In the vacuum chamber of an electron microscope, a small motor turns the specimen table through a worm drive, and this part is the worm. Measured along its axis from the middle of the mesh, the motor's 4 mm shaft reaches from its mounting face at -24 mm to -9 mm, and a bush of 4 mm bore supports the far end from +19 to +24 mm; the bronze wheel has 56 teeth of module 0.8, cut for a right-hand single-start worm, with its axis 27.4 mm away. The worm goes in through a 15.1 mm hole on the motor side, turns at up to 280 rpm, passes a peak table torque of 0.3 N·m and should hold the table with the motor off; 100 a year are needed.

The centre distance settles the pitch diameter: 2 × 27.4 − 56 × 0.8 = 10 mm. The lead is 2.51 mm, a lead angle of 4.6°, shallow enough for friction to hold the table. The crests measure 11.6 mm and pass the 15.1 mm hole.

At peak torque the wheel pushes along the worm with 0.3 / 0.0224 = 13 N, a light load. I therefore make thread, hub and journal in one piece of 303 stainless, turned and threaded; it needs no plating in vacuum and runs against bronze.

The thread is 15 mm long, well beyond the few millimetres where teeth touch. On the motor side a 10 mm hub has a 4 mm bore, 8.5 mm deep, which takes 8 mm of shaft. A cross hole for an M3 set screw grips it through the 3 mm wall. At the far end a 3.96 mm journal runs in the bush with 0.04 mm clearance.

The model, in FreeCAD:

```python
"""Turn worm."""

import FreeCAD as App
import Part
from FreeCAD import Vector
from math import cos, pi, radians, sin, tan

Z = Vector(0, 0, 1)
NY = Vector(0, -1, 0)


def polar(r, angle, z=0):
    return Vector(r * cos(radians(angle)), r * sin(radians(angle)), z)


TURN_MODULE = 0.8
TURN_WORM_D = 10


def turned(points):
    """A profile (r, z) revolved about the z axis."""
    corners = [Vector(r, 0, z) for r, z in points]
    profile = Part.Face(Part.makePolygon(corners + corners[:1]))
    return profile.revolve(Vector(0, 0, 0), Z, 360)


def worm_thread(module, pitch_d, turns):
    """A right-hand single-start worm about z = 0, with a crest on +x there."""
    lead, tip, root = pi * module, pitch_d / 2 + module, pitch_d / 2 - 1.25 * module
    crest = 360 * (lead / 4 - module * tan(radians(20))) / lead
    slope = 360 * (tip - root) * tan(radians(20)) / lead
    flanks = [[polar(tip - (tip - root) * k / 8, side * (crest + slope * k / 8)) for k in range(9)] for side in (1, -1)]

    flank_out = Part.BSplineCurve()
    flank_out.interpolate(flanks[0])
    flank_back = Part.BSplineCurve()
    flank_back.interpolate(flanks[1][::-1])
    section = Part.Wire([
        Part.Arc(flanks[1][0], polar(tip, 0), flanks[0][0]).toShape(),
        flank_out.toShape(),
        Part.Arc(flanks[0][-1], polar(root, 180), flanks[1][-1]).toShape(),
        flank_back.toShape(),
    ])

    # Half a turn: a straight spine, with a helix to twist the section
    spine = Part.Wire([Part.makeLine(Vector(0, 0, 0), Vector(0, 0, lead / 2))])
    helix = Part.Wire(Part.makeHelix(lead, lead / 2, 1).Edges)
    sweep = Part.BRepOffsetAPI.MakePipeShell(spine)
    sweep.setAuxiliarySpine(helix, True, 0)
    sweep.add(section)
    sweep.build()
    half_turn = sweep.shape()

    places = [App.Placement(Vector(0, 0, k * lead / 2), App.Rotation(Z, 180 * k)).toMatrix() for k in range(-turns, turns + 1)]
    faces = [f for p in places[:-1] for f in half_turn.transformed(p).Faces]
    cap = Part.Face(section)
    faces += [cap.transformed(places[0]), cap.transformed(places[-1])]
    skin = Part.Compound(faces)
    skin.sewShape(0.001)
    return Part.makeSolid(skin.Shells[0])


end = 3 * pi * TURN_MODULE
worm = worm_thread(TURN_MODULE, TURN_WORM_D, 6)
hub = turned([(0, -end), (3.9, -end), (3.9, -10), (5, -10), (5, -17), (2, -17), (2, -8.5), (0, -8.5)])
shaft = Part.makeCylinder(3.96 / 2, 24 - end, Vector(0, 0, end))
worm_set = Part.makeCylinder(3 / 2, 5, Vector(0, -1, -13), NY)

result = worm.fuse(hub.cut(worm_set)).fuse(shaft)
Part.show(result)
```
